The computer in a robot's chest is cooled by a blower in its rear face. It must breathe room air through slots in the back cover, and not the warm air around it.

- Datum: centre of the blower's mouth, on the computer's rear face; y to the rear, z up.
- Mouth: 64 mm in diameter. M3 threads at z = ±42 mm.
- Slots in the cover: 18, each 27 × 4 mm, from x = ±4 to ±31 mm and z = -32 to 32 mm.
- The cover's inner face is curved. It lies about 37 mm behind the datum at z = -35, 45 mm in the middle and 53 mm at z = 35.
- The cover comes off without tools reaching this part, and must not rattle on it.
- Flow: about 4 l/s at up to 35 °C.
- Needed: 150 a year.

Room air has to reach the blower unmixed, so the duct must enclose both a round mouth and a square field of slots. A square tube does that: 70 mm outside with 1.6 mm walls leaves 66.8 mm inside, more than the 64 mm mouth and the slots' spread.

Its rear end is trimmed to the cover's double curve. That, and the small number, suits PA12 sintered from powder.

The end stops 0.6 mm short of the cover, so the cover neither rattles nor needs aligning. The gap round the 70 mm tube is about 160 mm², against 18 × 27 × 4 = 1,944 mm² of slots, so little warm air leaks in.

Two ears, 3 mm thick and 12 mm wide, carry the M3 screws above and below the tube, where a driver reaches them once the cover is off.

The model, in FreeCAD:

```python
"""Air duct. From the blower's mouth to the slots in the back.
Drawn in the chest's frame: the centre of the blower's mouth, the brief's datum, lies at (0, 23, 166); y is to the rear and z up, as in the brief."""

import math
import FreeCAD as App
import Part
from FreeCAD import Vector

SHOULDER_Y = 10
METRIC = {2: (0.4, 3.8, 1.5, 2.4, 4.2), 2.5: (0.45, 4.5, 2, 2.9, 5.2), 3: (0.5, 5.5, 2.5, 3.4, 6.2), 4: (0.7, 7, 3, 4.5, 8),
          5: (0.8, 8.5, 4, 5.5, 9.5), 6: (1, 10, 5, 6.6, 11), 8: (1.25, 13, 6, 9, 14)}


def spline(points, first, last):
    """A cubic spline through the points at parameters 0, 1, 2..., with the exact derivatives first and last at its ends."""
    end = len(points) - 1
    shares, slopes = [0], [first]
    for k in range(1, end):
        shares.append(1 / (4 - shares[-1]))
        slopes.append(((points[k + 1] - points[k - 1]) * 3 - slopes[-1]) * shares[-1])
    slopes.append(last)
    for k in range(end - 1, 0, -1):
        slopes[k] = slopes[k] - slopes[k + 1] * shares[k]
    inner = [(points[k] + slopes[k] * (1 / 3)) * 2 - (points[k + 1] - slopes[k + 1] * (1 / 3)) for k in range(1, end)]
    poles = [points[0], points[0] + first * (1 / 3), *inner, points[-1] - last * (1 / 3), points[-1]]
    curve = Part.BSplineCurve()
    curve.buildFromPolesMultsKnots(poles, [4] + [1] * (end - 1) + [4], [float(k) for k in range(end + 1)], False, 3)
    return curve


def section(z, x0, x1, y0, y1, n_rear, n_front, mid):
    """The outline at height z, widest at y = mid. n: 2 an ellipse, 3 full, 7 nearly square."""
    x, half, edges = (x0 + x1) / 2, (x1 - x0) / 2, []
    for deep, power in ((y1 - mid, n_rear), (y0 - mid, n_front)):
        turns = [k * math.pi / 400 for k in range(401)]
        rise = [abs(math.sin(t)) ** (2 / power) if 0 < k < 400 else 0 for k, t in enumerate(turns)]
        fine = [(x + half * math.copysign(abs(math.cos(t)) ** (2 / power), math.cos(t)), mid + deep * r) for t, r in zip(turns, rise)]
        run = [0]
        for a, b in zip(fine, fine[1:]):
            run.append(run[-1] + math.dist(a, b))
        points, i = [fine[0]], 0
        for k in range(1, 12):
            s = run[-1] * k / 12
            while run[i + 1] <= s:
                i += 1
            points.append([a + (b - a) * (s - run[i]) / (run[i + 1] - run[i]) for a, b in zip(fine[i], fine[i + 1])])
        points.append(fine[-1])
        ways = [Vector(0, math.copysign(run[-1] / 12, sense * deep), 0) for sense in (1, -1)]
        edges.append(spline([Vector(p[0], p[1], z) for p in points], *ways).toShape())
    return Part.Wire(edges)


def even(rows, count, measured=slice(1, 5)):
    """Rows at even steps, on curves that pass through the given ones and never overshoot them."""
    steps = [math.hypot(b[0] - a[0], max(abs(v - u) for u, v in zip(a[measured], b[measured]))) for a, b in zip(rows, rows[1:])]
    rates = [[(v - u) / h for u, v in zip(a, b)] for a, b, h in zip(rows, rows[1:], steps)]
    slopes = [rates[0], *([2 * p * q / (p + q) if p * q > 0 else 0 for p, q in zip(a, b)] for a, b in zip(rates, rates[1:])), rates[-1]]
    out = []
    for i in range(count):
        s, k = i * sum(steps) / (count - 1), 0
        while k < len(steps) - 1 and s > steps[k]:
            s, k = s - steps[k], k + 1
        t, h = s / steps[k], steps[k]
        out.append([(1 + 2 * t) * (1 - t) ** 2 * a + t * (1 - t) ** 2 * h * p + t * t * (3 - 2 * t) * b + t * t * (t - 1) * h * q
                    for a, b, p, q in zip(rows[k], rows[k + 1], slopes[k], slopes[k + 1])])
    return out


def body(rows, wall, depth=0):
    """The outer body through rows (z, x0, x1, y0, y1, n rear, n front, widest y), or what lies deeper than that share of the wall."""
    wall, rows = depth * wall, [(*r, 0)[:8] for r in rows]
    near = [(rows[max(k - 1, 0)], rows[min(k + 1, len(rows) - 1)]) for k in range(len(rows))]
    rows = [(r[0], *(r[i] + wall * math.hypot(1, (b[i] - a[i]) / (b[0] - a[0])) * (1 if i % 2 else -1) for i in range(1, 5)), *r[5:]) for r, (a, b) in zip(rows, near)]
    rows[0] = (rows[0][0] - depth, *rows[0][1:])
    rows[-1] = (rows[-1][0] + depth, *rows[-1][1:])
    count = min(max(round((rows[-1][0] - rows[0][0]) / 14), 14), 44)
    return Part.makeLoft([section(*r) for r in even(rows, count)], True, False, False, 8)


def rounded_bar(centre, width, corner, length):
    """A square bar to the rear from centre, with its long edges rounded."""
    bar = Part.makeBox(width, length, width, centre - Vector(width / 2, 0, width / 2))
    return bar.makeFillet(corner, [e for e in bar.Edges if e.BoundBox.YLength > length / 2])


CHEST_SKIN = ((0.5, -61, 61, -64, 56, 2.8, 2.8), (60, -61, 61, -62, 54, 2.8, 2.8), (110, -66, 66, -66, 58, 2.8, 2.7), (150, -80, 80, -72, 66, 2.8, 2.6),
              (190, -99, 99, -76, 76, 3, 2.6, 4), (228, -110, 110, -74, 80, 3.2, 2.7, 8), (262, -112, 112, -62, 76, 3.2, 2.9, 10), (283, -110, 110, -45, 67, 3.2, 3, 10),
              (295, -98, 98, -36, 62, 2.8, 2.8, 11), (305, -64, 64, -31, 59, 2.3, 2.3, 13), (318, -44, 44, -28, 56, 2, 2, 14))
CHEST_WALL = 2
RIB_HALF = 35
TRAY_Y = SHOULDER_Y - RIB_HALF
COMPUTER = (86, 48, 96, 166)
DUCT = (70, 8, 1.6)
DUCT_EAR = (42, 12, 3)

(width, corner, wall), (reach, ear, thick) = DUCT, DUCT_EAR
face = Vector(0, TRAY_Y + COMPUTER[1], COMPUTER[3])
duct = rounded_bar(face, width, corner, 80)

r = ear / 2
slot = Part.Wire([
    Part.LineSegment(face + Vector(r, 0, -reach), face + Vector(r, 0, reach)).toShape(),
    Part.Arc(face + Vector(r, 0, reach), face + Vector(0, 0, reach + r), face + Vector(-r, 0, reach)).toShape(),
    Part.LineSegment(face + Vector(-r, 0, reach), face + Vector(-r, 0, -reach)).toShape(),
    Part.Arc(face + Vector(-r, 0, -reach), face + Vector(0, 0, -reach - r), face + Vector(r, 0, -reach)).toShape(),
])
duct = duct.fuse(Part.Face(slot).extrude(Vector(0, thick, 0))).removeSplitter()

duct = duct.cut(rounded_bar(face, width - 2 * wall, corner - wall, 80))
for z in (-reach, reach):
    duct = duct.cut(Part.makeCylinder(METRIC[3][3] / 2, 80, face + Vector(0, 0, z), Vector(0, 1, 0)))

result = duct.common(body(CHEST_SKIN, CHEST_WALL, 1.3))
Part.show(result)
```
